The small cap of a dispenser's nozzle gets lost when it is laid down. Tie it to the spout.

Positions are from the cap's axis, at the middle of its groove.
- Cap: groove 7.6 mm across and 2.4 mm wide, between an 8.4 mm rim and an 8.2 mm body.
- Spout: a horizontal tube 6 mm across, its axis 38 mm higher. The fixing point is 108.5 mm back along it.
- An arm covers the tube as a channel, open below and about 16 mm wide at the fixing point. The part should run inside it where it can.
- The cap comes off 9 mm straight down and then swings aside; it should not be pulled back.
- Splashes of reagent; steam at 121 °C.
- The yearly number is 20,000.

This wants a soft cord with an eye at each end, in one piece. Silicone stretches over the cap's rim, bends freely and bears steam.

The cap's eye has a 7.6 mm bore and is 2.4 mm thick, to fill the groove. Passing the 8.4 mm rim stretches it by about a tenth. The other eye is 5.5 mm in bore and 3 mm long, so it grips the 6 mm tube; at 10.6 mm outside it fits the channel.

The 1.8 mm cord is moulded in its resting bow: out from the cap, up into the channel, then along under the tube. That path is about 114 mm long. With the cap 9 mm down the straight distance is 112 mm, so the cord does not tug.

The bow lies in one plane, where the mould parts, and a pin forms each eye.

The part in CadQuery (millimetres):

```python
"""Tether. One eye holds the tip cap; the other grips the tube inside the arm."""

import math

import cadquery as cq

TUBE_D = 6
REACH = 150.5
TIP_CAP_NECK = 7.6
EYE_D, EYE_H, EYE_DROP, CORD_D = 13.6, 2.4, 38, 1.8
CORD_KNEE, CORD_KNEE_R, CORD_ENTRY, CORD_ENTRY_R = (30, 3), 58, 60.5, 12
ANCHOR_X = 42  # the tether's second eye, on the tube


def bend(before, corner, after, radius):
    """The two points where an arc of the given radius meets the lines of a corner."""
    corner = cq.Vector(*corner)
    back = (cq.Vector(*before) - corner).normalized()
    ahead = (cq.Vector(*after) - corner).normalized()
    length = radius / math.tan(back.getAngle(ahead) / 2)
    return [(p.x, p.y) for p in (corner + back * length, corner + ahead * length)]


run = EYE_DROP - TUBE_D / 2 - CORD_D / 2 - 0.2
start, entry, end = (EYE_D / 2 - 1.5, 0), (CORD_ENTRY, run), (REACH - ANCHOR_X, run)
knee_in, knee_out = bend(start, CORD_KNEE, entry, CORD_KNEE_R)
entry_in, entry_out = bend(CORD_KNEE, entry, end, CORD_ENTRY_R)

path = (
    cq.Workplane("XZ")
    .moveTo(*start)
    .lineTo(*knee_in)
    .tangentArcPoint(knee_out, relative=False)
    .lineTo(*entry_in)
    .tangentArcPoint(entry_out, relative=False)
    .lineTo(*end)
    .wire()
)
cord_plane = cq.Plane(
    origin=(start[0], 0, start[1]),
    xDir=(0, 1, 0),
    normal=(CORD_KNEE[0] - start[0], 0, CORD_KNEE[1] - start[1]),
)
cord = cq.Workplane(cord_plane).circle(CORD_D / 2).sweep(path)

cap_eye = (
    cq.Workplane("XY", origin=(0, 0, -EYE_H / 2))
    .circle(EYE_D / 2)
    .circle(TIP_CAP_NECK / 2)
    .extrude(EYE_H)
    .edges("%CIRCLE")
    .edges(cq.selectors.RadiusNthSelector(-1))
    .fillet(1.1)
)

tube_eye = (
    cq.Workplane("YZ", origin=(REACH - ANCHOR_X - 1.5, 0, EYE_DROP))
    .circle(TUBE_D / 2 + CORD_D + 0.5)
    .circle(TUBE_D / 2 - 0.25)
    .extrude(3)
)

result = cord.union(cap_eye).union(tube_eye)
```
